Two 12 mm shafts meet end to end in a piston drive, and this part joins them. All heights are from the foot of the housing round them.

- Lower shaft: from 34 up to its end at 60. Its key is centred at 48.
- Upper shaft: the motor's, coming down to an end at 70. Its key is centred at 82.
- Both keys are 4 × 4 × 20 mm and stand 7.5 mm from the axis, on the same side.
- Housing pilots align the shafts; bearings elsewhere take the thrust.
- Room: 50 mm bore, narrowing to 32.1 mm above 87. A nut below ends at 30.6 and the motor's boss begins at 98.
- Two 14 mm windows, at 48 and 78 on the keys' side, give access for tightening.
- Torque 8 N m, peak 12, both ways, at 75 rpm, without rattle.
- Two pieces a year.

With the shafts already aligned, a flexible coupling would only add play and length. A plain sleeve is enough, turned from 304 stainless and reamed 12 mm right through in one chucking, so both shafts share one bore.

It is 56 mm long, from 36 to 92, which covers both keys and clears the nut and the motor's boss. At 28 mm outside it turns inside the 32.1 mm neck with 2 mm all round.

One broached keyway, 4 mm wide, runs the full length, so the two keys line up by themselves. At the peak, 12 N m at a 6 mm radius is 2,000 N. It bears on 1.5 × 16 mm of the sleeve: 83 MPa, well under the steel's yield of about 200.

Two M5 set screws, 12 and 42 mm from the lower end, sit behind the windows. They press on the keys, hold the sleeve in place and take out the rattle.

The model, in build123d:

```python
"""Coupling. Its lower end lies on z = 0, which is 36 above the housing's foot; the keys' side is +x."""

import math
from build123d import *

def polar(r, angle):
    return r * math.cos(math.radians(angle)), r * math.sin(math.radians(angle))


def around(r, count, start=0):
    return [polar(r, start + 360 * k / count) for k in range(count)]


EDGE = 0.5


def motor_sizes(**sizes):
    return {**sizes, "holes": around(sizes["pcd"] / 2, 4, 45), "long": sizes["gear"] + sizes["can"] + sizes["encoder"]}


PISTON_MOTOR = motor_sizes(d=56, gear=61.5, can=100, encoder=18, shaft=12, out=32, boss=32, boss_h=4, pcd=44, thread=5, deep=10)
COUPLING_D = 28
COUPLING_L = 56
COUPLING_SETS = (12, 42)
KEY = 4
KEY_WAY = 7.8
BELOW = (Align.CENTER, Align.CENTER, Align.MAX)
OUTWARD = Rot(0, 90, 0)


def radial(angle, r, z, y=0):
    """A place on the side of a round piece: its z points outward, its x down."""
    return Rot(0, 0, angle) * Pos(r, y, z) * OUTWARD


def profile(*corners):
    """The half section of a turned piece, from corners (diameter, z) or (diameter, z, chamfer)."""
    with BuildSketch(Plane.XZ) as half:
        with BuildLine():
            Polyline(*[(c[0] / 2, c[1]) for c in corners], close=True)
        make_face()
        for d, z, size in (c for c in corners if len(c) == 3):
            chamfer(half.vertices().sort_by_distance((d / 2, z, 0))[0], size)
    return half.sketch


def drilled(d, depth, places):
    with Locations(*places):
        Cylinder(d / 2, depth, align=BELOW, mode=Mode.SUBTRACT)


bore = PISTON_MOTOR["shaft"]
with BuildPart() as coupling:
    revolve(profile((bore, 0, EDGE), (COUPLING_D, 0, 1), (COUPLING_D, COUPLING_L, 1), (bore, COUPLING_L, EDGE)))
    Box(KEY_WAY, KEY, COUPLING_L, align=(Align.MIN, Align.CENTER, Align.MIN), mode=Mode.SUBTRACT)
    drilled(5, COUPLING_D / 2, [radial(0, COUPLING_D / 2, z) for z in COUPLING_SETS])

result = coupling.part
```
